One half of an oil-filled case for a three-stage reducer, screwed to a steel bracket. x runs from the output shaft toward the input, y down, depth from the joint.

- Shafts at x = 0, 130, 230 and 310. Bearings 110 × 20, 72 × 17, 52 × 15 and 47 × 14 mm start at depth 56.
- Gears 216, 166 and 133 mm across on the first three shafts.
- The output shaft passes out through two seals, 85 × 8 mm.
- The other half meets it at the joint, on 8 mm dowels at x = −133 and 392, with M8 screws.
- Bracket at depth 95: M12 screws at (78, ±66) and (310, ±42), 10 mm dowels at (130, 0) and (310, 0).
- Braking puts 2,200 N m into the bracket.
- Drain, level glass and breather, M16 × 1.5.
- No lower than 135 mm below the shafts. 100 a year.

I let the outline follow the gears: a radius of 113 mm round the output gear, narrowing to 62 mm at the input. Cast iron suits it: it damps gear noise, machines cleanly and takes a cored pocket. The wall is 8 mm with 2 degrees of draft, and the joint flange is 14 mm thick and trimmed to 125 mm below the shafts.

The braking torque goes through the two dowels, 180 mm apart: 12.2 kN each. In holes 12 mm deep that presses the iron with about 100 MPa, which it stands in compression. The M12 screws only clamp.

Bosses bring the bearings and mounting points out to the bracket's face. The one at x = 230 has no fixing and stops short at 85 mm. The output bore continues as a 75 mm neck, the shoulder on which the seals stop.

Drain and breather sit 80 mm below and above the shafts, the level glass 38 mm below. The four bearing seats are finish-bored to H7 in one setting, which also holds their centre distances; none needs grinding.

CAD program (CadQuery, mm):

```python
"""Bracket side case."""

import math
import cadquery as cq

PITCH = {5: 0.8, 6: 1, 8: 1.25, 10: 1.5, 12: 1.75, 16: 2, 20: 2.5}
TAP_DRILL = {5: 4.2, 6: 5, 8: 6.8, 10: 8.5, 12: 10.2, 16: 14, 20: 17.5}
DRAFT, STOCK = 2, 3  # of the sand castings: degrees, and machining stock
SLIP = 0.02
FIXTURE_HOLE = (9, 14, 6)  # for the screws that hold a long casting on the mill: hole, and the counterbore with its depth
STAGES = [(3, 16, 69, 130, 0.2, 1, (-49, 6), (-46.5, 3.5)), (2, 18, 80, 100, 0.2, -1, (12, 48), (14, 46)), (1.5, 20, 85, 80, 0, 1, (-44, -18), (-42, -20))]
SHAFT_X = [sum(stage[3] for stage in STAGES[:k]) for k in range(4)]
CASE_BEARINGS = {"6014": (70, 110, 20), "NJ207": (35, 72, 17), "NJ205": (25, 52, 15), "6204": (20, 47, 14)}
CASE_DEPTH, CASE_WALL, CASE_ROOM, CASE_FLANGE, CASE_FLANGE_T, CASE_HALF_H, CASE_FACE = 56, 8, (113, 62), 31, 14, 125, 95
CASE_BOSSES, CASE_BOSS_LOW, CASE_SCREW_OUT = (72, 49, 39, 60), 85, 20
CASE_FEET, CASE_PLUGS, SMALL_BOSS_R = [(78, 66), (78, -66)], [(-48, 80), (-86, 38), (-48, -80)], 18  # plugs: drain, oil level, breather
LANTERN_SCREW_R = 42
MOUNT_HOLES = CASE_FEET + [(SHAFT_X[3], LANTERN_SCREW_R), (SHAFT_X[3], -LANTERN_SCREW_R)]
OUTPUT_SEAL = (65, 85, 8)
DOWEL_HOLES, MOUNT_THREAD = (7.98, 8.03), 24  # the dowels are tight in the bracket side
MOUNT_DOWELS, MOUNT_DOWEL_HOLES = [(SHAFT_X[1], 0), (SHAFT_X[3], 0)], (9.98, 10.03)  # tight in the case; in the bracket they place the drive and take its reaction
DOWEL_L, OUTPUT_NECK = 24, 75  # the neck is the shoulder that the seals stop on
SIDES = (-1, 1)


def turned(points):
    """A round piece from its half section (r, z), or (r, z, radius) where the corner is rounded."""
    profile = cq.Sketch().polygon([p[:2] for p in points + points[:1]])
    for r, z, *radius in points:
        if radius:
            profile = profile.reset().vertices(cq.selectors.NearestToPointSelector((r, z, 0))).fillet(radius[0])
    return cq.Workplane("XZ").placeSketch(profile.reset()).revolve(360, (0, 0, 0), (0, 1, 0))


def tapped(d, depth):
    """A blind tapped hole below z = 0: the drill goes three pitches deeper than the thread."""
    r, deep = TAP_DRILL[d] / 2, depth + 3 * PITCH[d]
    return turned([(0, -deep - 0.6 * r), (r, -deep), (r, -depth), (d / 2, -depth), (d / 2, 0), (0, 0)])


def fixture_hole(length):
    """Drilled from z = 0 upward."""
    hole, head, deep = FIXTURE_HOLE
    return turned([(0, 0), (head / 2, 0), (head / 2, deep), (hole / 2, deep + 0.3 * (head - hole)), (hole / 2, length), (0, length)])


BEARING_ENDS = [CASE_DEPTH + width for _, _, width in CASE_BEARINGS.values()]
PLUG_FACE = CASE_DEPTH + CASE_WALL + 7
CASE_SLOPE = math.asin((CASE_ROOM[0] - CASE_ROOM[1]) / SHAFT_X[3])


def case_point(out, x=None, end=0, angle=None):
    """A point that lies out beyond the case's room: on the straight side at x, or round an end at an angle."""
    if angle is None:
        return x + (CASE_ROOM[0] + out - x * math.sin(CASE_SLOPE)) * math.sin(CASE_SLOPE), (CASE_ROOM[0] + out - x * math.sin(CASE_SLOPE)) * math.cos(CASE_SLOPE)
    return end * SHAFT_X[3] + (CASE_ROOM[end] + out) * math.cos(math.radians(angle)), (CASE_ROOM[end] + out) * math.sin(math.radians(angle))


def case_outline(out, z):
    (a, b), (c, d) = case_point(out, 0), case_point(out, SHAFT_X[3])
    return (
        cq.Workplane("XY", origin=(0, 0, z))
        .moveTo(a, b)
        .threePointArc((-CASE_ROOM[0] - out, 0), (a, -b))
        .lineTo(c, -d)
        .threePointArc((SHAFT_X[3] + CASE_ROOM[1] + out, 0), (c, d))
        .close()
    )


CASE_SCREWS = [(round(x, 1), round(s * y, 1)) for x, y in (case_point(CASE_SCREW_OUT, angle=160), case_point(CASE_SCREW_OUT, angle=123), case_point(CASE_SCREW_OUT, 120),
                                                           case_point(CASE_SCREW_OUT, 250), case_point(CASE_SCREW_OUT, end=1, angle=40)) for s in SIDES]
CASE_FIXTURE = [(round(x), s * round(y)) for x, y in (case_point(CASE_SCREW_OUT, angle=142), case_point(CASE_SCREW_OUT, SHAFT_X[3])) for s in SIDES]
CASE_DOWELS = [case_point(CASE_SCREW_OUT, angle=180), case_point(CASE_SCREW_OUT, end=1, angle=0)]
CORE_NECK_R = OUTPUT_NECK / 2 - STOCK - 1


def case_room():
    """What the core leaves hollow: the room for the gears, and the output bore."""
    room = case_outline(0, -STOCK).extrude(CASE_DEPTH + STOCK, taper=DRAFT).faces(">Z").edges().fillet(4)
    return room.union(turned([(0, CASE_DEPTH), (50, CASE_DEPTH), (49, BEARING_ENDS[0] - STOCK, 3), (CORE_NECK_R + 1, BEARING_ENDS[0] - STOCK, 3),
                              (CORE_NECK_R, CASE_FACE + STOCK), (0, CASE_FACE + STOCK)]))


def make_case_casting():
    """One casting serves both halves; z = 0 is the joint."""
    floor = CASE_DEPTH + CASE_WALL
    foot = cq.selectors.BoxSelector(
        (-CASE_ROOM[0] - CASE_WALL - 4, -CASE_ROOM[0] - CASE_WALL - 4, CASE_FLANGE_T - 1),
        (SHAFT_X[3] + CASE_ROOM[1] + CASE_WALL + 4, CASE_ROOM[0] + CASE_WALL + 4, CASE_FLANGE_T + 1),
        boundingbox=True,
    )  # where the wall stands on the flange
    casting = (
        case_outline(CASE_FLANGE, -STOCK)
        .extrude(CASE_FLANGE_T + STOCK, taper=DRAFT)
        .union(case_outline(CASE_WALL, CASE_FLANGE_T).extrude(floor - CASE_FLANGE_T, taper=DRAFT))
        .faces(">Z").edges().fillet(8)
        .edges(foot).fillet(3)
        .intersect(cq.Workplane("XY", origin=(0, 0, -STOCK)).rect(1200, 2 * CASE_HALF_H).extrude(2 * floor, taper=DRAFT))
    )
    for x, y, radius, top in [*[(x, 0, r, CASE_BOSS_LOW if k == 2 else CASE_FACE + STOCK) for k, (x, r) in enumerate(zip(SHAFT_X, CASE_BOSSES))],
                              *[(x, y, SMALL_BOSS_R, CASE_FACE + STOCK) for x, y in CASE_FEET], *[(x, y, SMALL_BOSS_R, PLUG_FACE + STOCK) for x, y in CASE_PLUGS]]:
        boss = turned([(0, floor - 2), (radius + 3.2, floor - 2), (radius + 3, floor), (radius, floor, 3), (radius - (top - floor) * 0.05, top), (0, top)])
        casting = casting.union(boss.translate((x, y, 0)))
    return casting.cut(case_room())


def case_bores():
    """For each shaft its bore's steps (diameter, depth from the joint), from the inside out."""
    bores = [[(outside + SLIP, end + 0.1), (outside - 10, end + (2 if k else 1))] for k, ((_, outside, _), end) in enumerate(zip(CASE_BEARINGS.values(), BEARING_ENDS))]
    bores[0].append((OUTPUT_NECK, CASE_FACE + 1))
    return bores


half = make_case_casting().intersect(cq.Workplane("XY").box(4 * SHAFT_X[3], 2 * SHAFT_X[3], CASE_FACE, centered=(True, True, False)))

for x, steps in zip(SHAFT_X, case_bores()):
    r, z = steps[0][0] / 2, CASE_DEPTH + 1
    points = [(0, z - 2), (r + 2, z - 2)]  # lead-in
    for d, depth in steps:
        points += [(d / 2, z), (d / 2, depth)]
        z = depth
    half = half.cut(turned(points + [(0, z)]).translate((x, 0, 0)))

# the seat that takes two seals from outside
_, d, width = OUTPUT_SEAL
half = half.cut(turned([(0, CASE_FACE - 2 * width), (d / 2, CASE_FACE - 2 * width), (d / 2, CASE_FACE - 1), (d / 2 + 1, CASE_FACE), (0, CASE_FACE)]))

for places, d in ((CASE_SCREWS, 8), (CASE_DOWELS, DOWEL_HOLES[0])):
    half = half.cut(cq.Workplane("XY").pushPoints(places).circle(d / 2).extrude(CASE_FLANGE_T + 1))
for x, y in CASE_FIXTURE:
    half = half.cut(fixture_hole(CASE_FLANGE_T + 1).translate((x, y, 0)))

for x, y in MOUNT_HOLES:
    half = half.cut(tapped(12, MOUNT_THREAD).translate((x, y, CASE_FACE)))
half = half.cut(cq.Workplane("XY", origin=(0, 0, CASE_FACE)).pushPoints(MOUNT_DOWELS).circle(MOUNT_DOWEL_HOLES[0] / 2).extrude(-DOWEL_L / 2))

plugs = cq.Workplane("XY", origin=(0, 0, PLUG_FACE)).pushPoints(CASE_PLUGS)
half = half.cut(plugs.circle(SMALL_BOSS_R + 1).extrude(STOCK + 1))
half = half.cut(cq.Workplane("XY", origin=(0, 0, PLUG_FACE)).pushPoints(CASE_PLUGS).circle(16 / 2).extrude(-18))  # M16 x 1.5

result = half
```
